Close the rear of a small tilting camera housing and keep its circuit board from moving.

Origin on the optical axis at the housing's rear rim, z backwards. The rim measures 18.9 x 14.9 with corners of about 3.5 radius and walls of 1.15. The board's rear face lies 1.2 inside the rim. In front of its two holes, at x ±6.4, the housing has bosses for 1.7 x 7 thread-forming screws, which enter from the rear. A flat cable up to 6.5 wide and 0.2 thick leaves the board near the axis and flexes as the camera tilts through 90°.

The tilt axis runs along x, 3 in front of the rim; nothing may swing further than 8.8 from it. The parts inside weigh about 2 g. 50,000 a year.

With only 2 g to hold, the shape follows from the clamping. A 1.2 mm plate of ABS covers the rim. On it stand two blocks, 3.2 x 3.7 mm and 1.2 mm high, right behind the board's screw holes. Each screw passes plate, block and board into the housing's boss, so two screws close the housing and fix the board together, and the board is squeezed rather than bent.

A 1 mm thick lip of the same height runs round inside the housing with 0.15 mm play. It centres the plate before the screws go in, and its chamfer helps it to enter.

The cable leaves through a 7 x 2 mm slot with round ends. The outer edge is rounded by 0.6 mm, and the corners swing at no more than 8.4 mm from the tilt axis. Everything lies in the opening direction, so the mould needs no side core.

CAD program (OpenSCAD, mm):

```openscad
/* Camera back, drawn from the tilt axis with z forwards: the housing's rear rim lies at z = -3. */

$fn = 96;

WALL = 1.2;
RIB = 1.0;
DRAFT = 1.0;
CLEAR_D = 1.9;
BOSS_D = 3.7;
LEAD_IN = 0.3;
CAMERA_SIZE = [19, 15];
CAMERA_R = 3.5;
CAMERA_BACK = 3;
CAMERA_SCREW_X = 6.4;
CAMERA_BOARD_Z = -1.8;
FLEX_SLOT = [7, 2.4];
EDGE_R = 0.6;
eps = 0.01;

function lean(height, angle = DRAFT) = abs(height) * tan(angle);

module pair(x) {
    for (side = [1, -1]) translate([side * x, 0]) children();
}

module camera_plan(inset = 0) {
    offset(r = CAMERA_R - inset)
        square([CAMERA_SIZE[0] - 2 * CAMERA_R, CAMERA_SIZE[1] - 2 * CAMERA_R], center = true);
}

// The rear plate, with its outer edge rounded
module plate() {
    r = CAMERA_R - lean(CAMERA_BACK);
    z = -CAMERA_BACK - WALL;
    hull()
        for (x = [-1, 1], y = [-1, 1])
            translate([x * (CAMERA_SIZE[0] / 2 - CAMERA_R), y * (CAMERA_SIZE[1] / 2 - CAMERA_R), 0])
                rotate_extrude()
                    polygon(concat(
                        [[0, -CAMERA_BACK], [0, z]],
                        [for (i = [0 : 24]) let (a = -90 + i * 90 / 24)
                            [r - EDGE_R + EDGE_R * cos(a), z + EDGE_R + EDGE_R * sin(a)]],
                        [[r, -CAMERA_BACK]]
                    ));
}

// a lip inside the case, and two posts on the module's board
module lip_and_posts() {
    inset = WALL + 0.15;
    height = CAMERA_BACK + CAMERA_BOARD_Z;
    translate([0, 0, -CAMERA_BACK - eps])
        difference() {
            hull() {
                linear_extrude(height + eps - LEAD_IN) camera_plan(inset);
                linear_extrude(height + eps) camera_plan(inset + LEAD_IN);
            }
            translate([0, 0, -eps])
                linear_extrude(height + 3 * eps)
                    difference() {
                        camera_plan(inset + RIB);
                        pair(CAMERA_SCREW_X) square([BOSS_D - 0.5, BOSS_D], center = true);
                    }
        }
}

module openings() {
    slot_d = FLEX_SLOT[1] - 0.4;
    hull() pair((FLEX_SLOT[0] - slot_d) / 2) circle(d = slot_d);
    pair(CAMERA_SCREW_X) circle(d = CLEAR_D);
}

difference() {
    union() {
        plate();
        lip_and_posts();
    }
    translate([0, 0, -CAMERA_BACK - WALL - eps])
        linear_extrude(CAMERA_BACK + WALL + eps) openings();
}
```
